A converter in our outdoor cabinet draws part of its cooling air up through slots in the floor. I want a filter over them that keeps out dust and that a technician can pull out by hand from the front and replace.

Take the middle of the slotted field as datum. The field is 390 mm wide and 330 mm deep, and its slots are 10 mm wide with 6 mm of steel between them. Side walls stand 222 mm to the left and right, and the frame's sill is 200 mm ahead. Above the floor hangs an electrical box, with screw heads down to 40 mm. The air has to run forward through that same gap, so leave most of it open.

The air flows upward and tends to lift the filter. Temperatures go from -20 to +40 °C, and damp air comes in from below. New cabinets take 500 a year, spares not counted.

The filter must pass air, lie flat on a slotted floor and bend when someone pulls it out under the box. A plain mat of filter foam does this without a frame; the steel between the slots supports it from below.

It measures 410 x 346 mm. That covers the field with 10 mm to spare at each side and 8 mm at front and rear, so no slot draws unfiltered air. The same margin lies on solid floor and takes strips of hook tape, which hold the mat against the rising air and let it peel off. To the side walls 17 mm stays free.

At 10 mm thick, it leaves 30 mm of the gap under the lowest screw heads for the air to run forward.

The outline is a rectangle with 5 mm corners, cut from sheet foam with a steel-rule die. Such a die is cheap enough for 500 a year, and spares come off it unchanged.

CAD program (build123d, mm):

```python
"""Front filter mat."""

from build123d import *

MAT = (410, 346)
MAT_T = 10
MAT_R = 5


def prism(sketch, axis, ends, mode=Mode.ADD):
    """Extrudes a section along X (drawn in y, z), Y (in x, z) or Z (in x, y)."""
    plane = {"X": Plane.YZ.offset(ends[0]), "Y": Plane.XZ.offset(-ends[1]), "Z": Plane.XY.offset(ends[0])}[axis]
    extrude(plane * sketch, amount=ends[1] - ends[0], dir=plane.z_dir, mode=mode)


def rounded(w, h, r, spots=((0, 0),)):
    with BuildSketch() as shape:
        with Locations(*spots):
            RectangleRounded(w, h, r)
    return shape.sketch


size = MAT

with BuildPart() as mat:
    prism(rounded(*size, MAT_R), "Z", (0, MAT_T))

result = mat.part
```
